A coaxial switch closes each of its eight paths with a flat conductor that drops 0.5 mm onto two gold faces and bridges them; 2400 are needed a year, for 2 million operations each at up to 18 GHz. Taking the 1 mm spigot that carries it as datum, the shared face (2.6 across) is centred 10.5 mm to one side and the path's own face (1.6 across) 9.06 mm to the other. Seven more conductors reach the shared face at 45° spacing and must never touch this one. It runs in a grounded channel 3 wide and 1.5 deep, widened to 4.6 round the spigot, between pins whose inner faces are 1.2 apart at 5 mm either side; a net 0.56 N presses it down at the spigot.

Bridging two faces 19.56 mm apart at 50 ohm sets the section: 1 wide and 0.5 thick, with 0.5 of air above and below when closed. It is laser-cut from phosphor bronze sheet, tumbled to take off the burr and gold plated.

The bar runs from 9.5 mm on the shared side to 9.6 on the other, so it overlaps the shared face by 0.3 and passes the centre of its own. Where it ends, neighbouring centrelines are only 0.77 apart, less than its width. The last 1.2 mm therefore tapers to 0.2.

An eye of 2.2 round a 1.2 hole keeps 0.5 mm of metal on each side of the spigot, blended with R0.5. Bending there is 0.56 × 17.5 / 4 = 2.45 N mm, or 59 MPa, and the bar sags about 0.05 mm. The sides stay parallel past both pairs of pins, with 0.1 of play each side.

The model, in CadQuery:

```python
"""Reed."""

from math import hypot
import cadquery as cq

REED_T = 0.5
REED_W = 1
PUSHER_R = 10.5
REED_TIP_R, REED_TIP_W, REED_TAPER = 1, 0.2, 1.2  # eight tips share the common post
REED_END_R = 20.1
REED_EYE, REED_HOLE, REED_BLEND = 2.2, 1.2, 0.5

tip, end = REED_TIP_R - PUSHER_R, REED_END_R - PUSHER_R

eye = cq.Workplane("XY").circle(REED_EYE / 2).extrude(REED_T)

reed = (
    cq.Workplane("XY")
    .polyline([
        (tip, -REED_TIP_W / 2),
        (tip + REED_TAPER, -REED_W / 2),
        (end, -REED_W / 2),
        (end, REED_W / 2),
        (tip + REED_TAPER, REED_W / 2),
        (tip, REED_TIP_W / 2),
    ])
    .close()
    .extrude(REED_T)
    .union(eye)
    .edges("|Z")
    .filter(lambda e: abs(hypot(e.Center().x, e.Center().y) - REED_EYE / 2) < 0.001)
    .fillet(REED_BLEND)
    .faces(">Z")
    .workplane(origin=(0, 0, 0))
    .hole(REED_HOLE)
)

result = reed
```
